A gantry rolls along the bed of a seat tester on two of these tracks. Distances are from the track's front end and its outer edge. M8 screws come up through the bed 57 mm in from the edge, at 46, 656, 1,265, 1,723 and 2,180 mm. A toothed rack is screwed on top along the same line, with M8 screws from 190 to 2,090 mm. Plastic shoes run from 28 to 2,270 mm, with end stops beyond. They grip a 38 mm high edge, reach 25 mm under it, and have a tongue 7.6 mm wide and 6 mm deep that runs in the top, 19 mm in. The bed ends 28 mm short of the edge. The gantry can pull up on one track with 0.9 kN. Make 12 a year, for indoor use.

The screws and the shoes' tongue lie 19 or 57 mm from the track's edge, which is the spacing of T-slot profile on a 38 mm grid. I lay a 38 x 76 mm profile flat and saw it to 2,340 mm, which leaves room for the stops at both ends.

One underside slot takes the nuts for the bed's screws, and the slot above it holds the rack. The outer top slot is 8.2 mm wide, so the 7.6 mm tongue runs in it with 0.3 mm on each side, and the end stops clamp in the same slot. A solid steel bar would need a groove over 2 m long and more than ten tapped holes.

The outer 28 mm overhang the bed, so the shoes' lips can reach under and hold the gantry down. The nuts slide, so the rack can be set along the track before it is tightened.

The part in FreeCAD (millimetres):

```python
"""Gantry track, drawn on end: z runs along it from the front end, and x points up once it is laid.

x = y = 0 is the middle of the section, so the outer edge lies 38 from it across y.
"""

import FreeCAD as App
import Part
from FreeCAD import Vector


def grid(us, vs):
    return [(u, v) for u in us for v in vs]


MODULE, SLOT_W, SLOT_LIP, SLOT_DEEP, CORE_D = 38, 8.2, 4, 12.2, 6.8
TRACK_X = (30, 2370)


def slot_outline(across, high):
    """Corners of a T-slot profile of so many modules."""
    groove = [(SLOT_W / 2, 0), (SLOT_W / 2, SLOT_LIP), (9, SLOT_LIP), (9, 7), (4.5, SLOT_DEEP)]
    groove = [(-u, v) for u, v in groove] + groove[::-1]
    corners = []
    for side, (count, deep) in enumerate([(across, high), (high, across)] * 2):
        half, out = count * MODULE / 2, deep * MODULE / 2
        edge = [(1.5 - half, -out), *((MODULE * (k + 0.5) - half + u, v - out) for k in range(count) for u, v in groove), (half - 1.5, -out)]
        for _ in range(side):
            edge = [(-v, u) for u, v in edge]
        corners += edge
    return corners


def slot_voids(across, high):
    """Corners of the hollows between the cores of a T-slot profile."""
    voids = []
    for k in range(high - 1):
        side = [(15, 7), (10.5, 7), (5, 12)] if across == 1 else [(34, 7), (29.5, 7), (24, 12), (12, 12)]
        ends = [side + ([] if across == 1 else [(12, 24), (7, 29.5), (7, 34)] if last else [(12, 17.5)]) for last in (k == high - 2, k == 0)]
        half = [(u, -v) for u, v in ends[1][::-1]] + ends[0]
        voids.append([(u, v + MODULE * (k + 1 - high / 2)) for u, v in half + [(-u, v) for u, v in half[::-1]]])
    return voids


def slot_cores(across, high):
    return grid(*([MODULE * (k + 0.5 - n / 2) for k in range(n)] for n in (across, high)))


def polygon_face(corners):
    points = [Vector(u, v, 0) for u, v in corners]
    return Part.Face(Part.makePolygon(points + points[:1]))


def slot_section(across, high):
    voids = [polygon_face(void) for void in slot_voids(across, high)]
    cores = [Part.Face(Part.Wire(Part.makeCircle(CORE_D / 2, Vector(u, v, 0)))) for u, v in slot_cores(across, high)]
    return polygon_face(slot_outline(across, high)).cut(voids + cores).Faces[0]


def span(limits):
    return limits[1] - limits[0]


across = 1
high = 2
length = span(TRACK_X)

profile = slot_section(across, high).extrude(Vector(0, 0, length))

result = profile
Part.show(result)
```
